Design the loose plate that forms the floor of a balance's weighing chamber and catches spilled powder. Users lift it out by hand and wash it. Take the pan's axis as datum, y to the rear.

It lies in a recess 0.8 deep and 177.8 wide. The recess's rear edge is an arc through (±88.9, 74.9) and (0, 98.9). In front, the glass pane stands at y -71.5. A fixed collar, 22.3 across at this level, surrounds the pan's stem. The deck has two round hollows at (±36, -22), 24 across at the top, 16 at the floor and 4 deep, for fingertips. A loose ring, 118 across, stands on the plate round the pan. It must stay flat when a hand on the pan presses up to 30 N through that ring. We need 3,000 a year.

Washing and powders point to stainless steel, and a flat shape to laser cutting, followed by polishing. I use 0.8 mm 304, which finishes level with the deck. The deck supports it underneath, so 30 N needs no more thickness. Laser cutting leaves square edges, sharp enough to cut a finger, and polishing the faces doesn't cure that. So all edges, those of the holes included, are deburred and rounded by 0.2 mm on both sides.

The plate is 177 mm wide, with 0.4 mm of play to the recess at the sides and along the curved rear edge, and stops 1 mm short of the pane. The centre hole is 23.2 mm, about 0.45 mm clear of the collar all round. Two finger holes of 18 mm sit over the hollows. These are 24 mm across at the top but slope in at 45°, so the room under the edge is 3 mm high at the hole and runs out 3 mm further in. A fingertip catches the edge by 1 to 2 mm, which will do for a plate of 0.18 kg. The holes reach 51 mm from the axis, so the ring, 59 mm in radius, covers them during use.

CAD program (CadQuery, mm):

```python
"""Floor plate. The pan's axis stands at y = PAN_Y, and z = 0 is the underside."""

import cadquery as cq

PAN_Y = 19.5
TRAY_HALF, TRAY_FRONT, TRAY_REAR, TRAY_T = 88.5, -51, (94, 118), 0.8
RING_HOLE = 23.2
FINGER_HOLES = [(x, PAN_Y - 22) for x in (-36, 36)]
FINGER_D = 18
TRAY_EDGE_R = 0.2  # on both sides, holes included: laser-cut edges would cut a finger


def bowed(half, side_y, mid_y, back_y):
    """An outline with one edge bowed from (+-half, side_y) through (0, mid_y)."""
    return (
        cq.Workplane("XY")
        .moveTo(-half, side_y)
        .threePointArc((0, mid_y), (half, side_y))
        .lineTo(half, back_y)
        .lineTo(-half, back_y)
        .close()
    )


plate = (
    bowed(TRAY_HALF, *TRAY_REAR, TRAY_FRONT)
    .extrude(TRAY_T)
    .edges("|Z")
    .fillet(1)
    .faces(">Z")
    .workplane(origin=(0, 0, 0))
    .pushPoints([(0, PAN_Y)])
    .hole(RING_HOLE)
    .faces(">Z")
    .workplane(origin=(0, 0, 0))
    .pushPoints(FINGER_HOLES)
    .hole(FINGER_D)
    .faces("|Z")
    .edges()
    .fillet(TRAY_EDGE_R)
)

result = plate
```
